A toothed belt pulls the tray carriage of a plate washer to and fro. This part fastens the belt to the carriage.

- Belt: GT2, 6 mm wide, 2 mm pitch, teeth 0.75 mm high and pointing down, back 0.6 mm thick. It is a closed loop and must not be cut.
- The belt's back lies in a groove 0.5 mm deep in the carriage's flat underside.
- Four M3 screws come down through the carriage on a 14 mm square, centred on the belt, and reach 5.7 mm below its underside.
- The belt's lower run passes 11.5 mm below that face.
- Pull: 49 N at most, in either direction, without creep, since position is counted from the motor's steps.
- 300 a year.

Any creep of the belt would shift the tray unnoticed, so the clamp holds it by its teeth and not by friction. Eleven grooves at 2 mm pitch share the 49 N, about 4.5 N a tooth.

The grooves are 1.2 mm wide and 0.8 mm deep. The 0.75 mm teeth do not touch bottom, and the plate bears on the belt between them. The back stands 0.1 mm out of the carriage's groove, so tightening the screws also nips it. Each groove is 8 mm long with round ends, as the cutter leaves them, and its straight part of 6.8 mm takes the belt's full width.

The plate is 24 mm square and 5 mm thick, milled from 6061 bar and anodised. Its four holes are tapped M3 right through, so no nuts are needed in the narrow room above the lower run. It slips in from the side under a belt that is already fitted.

The model, in CadQuery:

```python
"""Belt clamp."""

import cadquery as cq


def pair(half, middle=0):
    return (middle - half, middle + half)


BELT_PITCH = 2
CLAMP = 24
CLAMP_T = 5
CLAMP_HOLE = 7
CLAMP_TEETH, TOOTH_GAP = 11, (1.2, 0.8, 8)  # grooves for the belt's teeth: width, depth, length
CLAMP_SEATS = [(x, y) for x in pair(CLAMP_HOLE) for y in pair(CLAMP_HOLE)]
TOOTH_Y = [(k - (CLAMP_TEETH - 1) / 2) * BELT_PITCH for k in range(CLAMP_TEETH)]

wide, deep, long = TOOTH_GAP
clamp = (
    cq.Workplane("XY")
    .rect(CLAMP, CLAMP)
    .extrude(-CLAMP_T)
    .edges("|Z")
    .fillet(2)
    .pushPoints([(0, y) for y in TOOTH_Y])
    .slot2D(long, wide)
    .cutBlind(-deep)
    .pushPoints(CLAMP_SEATS)
    .hole(3)
)

result = clamp
```
